- Purpose: a removable liner that lets a cable gland seal on its thinnest cables, 25 to 29 mm outside. For anything thicker the electrician pulls it out by hand.
- It sits in a rubber bore 36 mm across and 15 mm long. Measured from one end of that bore, a groove 0.8 mm deep is centred at 7.5 mm, 1.4 mm wide at its bottom and 2.4 mm at its mouth.
- Jaws outside that rubber press inwards, by up to about 4 mm a side at one end and more at the other.
- The cable may be pulled with 200 N.
- Watertight to IP67, from -25 to +80 °C.
- 20,000 a year.

A 29 mm bore passes the thickest cable in the range and leaves 2 mm a side round a 25 mm one. The jaws close about 4 mm at their weaker end, so they still press the rubber onto the sheath.

The outside is 36 mm across and fills its seat without a gap, because any air there would use up jaw travel. That makes the wall 3.5 mm. A bead 0.8 mm high snaps into the seat's groove. It holds the ring while the cable is pushed through, and its sloping flanks let it come out by hand. The bore carries a groove of the same section.

EPDM stands weather and grips a rubber sheath. The ring is compression moulded and parted at the bead and at the mouth of the bore. The groove strips off the core.

The model, in FreeCAD:

```python
"""Inner seal ring."""

import FreeCAD as App
import Part
from FreeCAD import Vector

SEAL_GRIP = 15
SEAL_BORES, SEAL_BEAD = (14.5, 18, 21.5, 25), 0.8  # radii of the rings and the seal, for cables to 29, 36, 43 and 49 mm


def beaded(r, start=0):
    """The line on which two rubbers of the gland nest: a bead of the inner one lies in a groove of the outer."""
    middle, crest = start + SEAL_GRIP / 2, r + SEAL_BEAD
    return [
        Vector(r, 0, start),
        Vector(r, 0, middle - 1.2),
        Vector(crest, 0, middle - 0.7),
        Vector(crest, 0, middle + 0.7),
        Vector(r, 0, middle + 1.2),
        Vector(r, 0, start + SEAL_GRIP),
    ]


def seal_ring(bore, outside):
    """A removable ring of the cable seal, which lies in the next without a gap"""
    points = beaded(outside) + beaded(bore)[::-1]
    profile = Part.Face(Part.makePolygon(points + points[:1]))
    ring = profile.revolve(Vector(0, 0, 0), Vector(0, 0, 1), 360)
    rims = [e for e in ring.Edges if min(e.CenterOfMass.z, SEAL_GRIP - e.CenterOfMass.z) < 0.001]
    return ring.makeFillet(0.5, rims)


result = seal_ring(*SEAL_BORES[0:2])
Part.show(result)
```
